Design the cross piece that ties together the two side beams of a tilting loading table. The side beams are 80 mm square, with inner faces 1680 mm apart. M8 x 90 screws reach through them at two points per joint, 20 mm above and below the beam's axis and 20 mm to either side, on a diagonal. Three identical pieces are used per table, 30 a year. The worst placed one also carries the pivots: brackets bolt to its underside 321 mm either side of the middle, at positions that are set during assembly, while each side beam presses down on its end with up to 1.6 kN. The table stands indoors and tilts by about 3° at every sheet change.

Slotted 80 x 80 profile in 6063-T6 gives flat ends to match the side beams and slots in which the pivot brackets can be shifted before tightening. It is sawn to 1680 mm, and the only other work is threading.

All four cores are tapped M8, 30 mm deep, at both ends. Each joint uses two on a diagonal, so the piece fits either way round.

At the pivots, 1.6 kN on an overhang of 519 mm makes 830 N m. The section modulus, with slots and hollows taken off, is about 42 cm³, so the stress is 20 MPa. Stiffness matters more: each end sinks about 1.8 mm under the full load, which a rolling pallet tolerates.

The other two pieces are loaded less. Making all three alike saves a second drawing and jig.

The model, in build123d:

```python
"""Table cross beam."""

import math
from functools import cache
from build123d import *

SIDES = (-1, 1)  # near, far
PROFILE, GRID = 80, 40
HALF, SLOT = PROFILE / 2, GRID / 2
SLOT_MOUTH, SLOT_LIP, SLOT_WIDE, SLOT_DEEP, CORE = 10.2, 4.5, 20, 12.5, 6.8
CORE_TAP = 30
TABLE_Y = 880
X, Y, Z = Vector(1, 0, 0), Vector(0, 1, 0), Vector(0, 0, 1)
CUT = Mode.SUBTRACT


def sin(degrees):
    return math.sin(math.radians(degrees))


def cos(degrees):
    return math.cos(math.radians(degrees))


def size(span):
    return abs(span[1] - span[0])


def spread(span, by=0):
    """A span (from, to) or a centred length, as a span that is longer at each end."""
    low, high = sorted(span) if isinstance(span, tuple) else (-span / 2, span / 2)
    return low - by, high + by


def grid(along, across):
    return [(x * along / 2, y * across / 2) for x in SIDES for y in SIDES]


def row(count, pitch):
    return [pitch * (k - (count - 1) / 2) for k in range(count)]


def put(point, up=Z, along=None):
    """The place whose z points up and whose x points along."""
    return Plane(point, x_dir=along if along is not None else Y if abs(up.X) > 0.9 else X, z_dir=up).location


def rods(d, points, way, length, mode=Mode.ADD):
    with Locations(*[put(point, way) for point in points]):
        Cylinder(d / 2, length, align=(Align.CENTER, Align.CENTER, Align.MIN), mode=mode)


def holes(d, points, way, depth):
    rods(d, points, way, depth, CUT)


def along_x(section, span):
    span = spread(span)
    extrude(Plane.YZ.offset(span[0]) * section, size(span), dir=X)


@cache
def profile_section(height):
    slot = [(SLOT_MOUTH / 2, 1), (SLOT_MOUTH / 2, -SLOT_LIP), (SLOT_WIDE / 2, -SLOT_LIP), (SLOT_WIDE / 2, -8.6), (6.6, -SLOT_DEEP)]
    levels = row(height // GRID, GRID)
    with BuildSketch() as section:
        RectangleRounded(PROFILE, height, 3)
        with Locations(*[Location((y, s * height / 2), 90 - 90 * s) for y in (-SLOT, SLOT) for s in SIDES], *[Location((s * HALF, z), -90 * s) for z in levels for s in SIDES]):
            Polygon(*[(-u, v) for u, v in slot], *slot[::-1], align=None, mode=CUT)
        with Locations(*[(y, z) for y in (-SLOT, SLOT) for z in levels]):
            Circle(CORE / 2, mode=CUT)
        if height == PROFILE:
            Polygon(*[(u * cos(a) - v * sin(a), u * sin(a) + v * cos(a)) for a in range(0, 360, 90) for u, v in ((13, -7.5), (36, -7.5), (36, 7.5), (13, 7.5))], align=None, mode=CUT)
        else:
            Rectangle(15, 32, mode=CUT)
    return section.sketch


def profile(length, height=PROFILE):
    along_x(profile_section(height), length)


def tapped_cores(length, cores):
    for end in SIDES:
        holes(8, [(end * length / 2, y, z) for y, z in cores], X * -end, CORE_TAP)


length = 2 * (TABLE_Y - HALF)

with BuildPart() as p:
    profile(length)
    tapped_cores(length, grid(GRID, GRID))

result = p.part
```
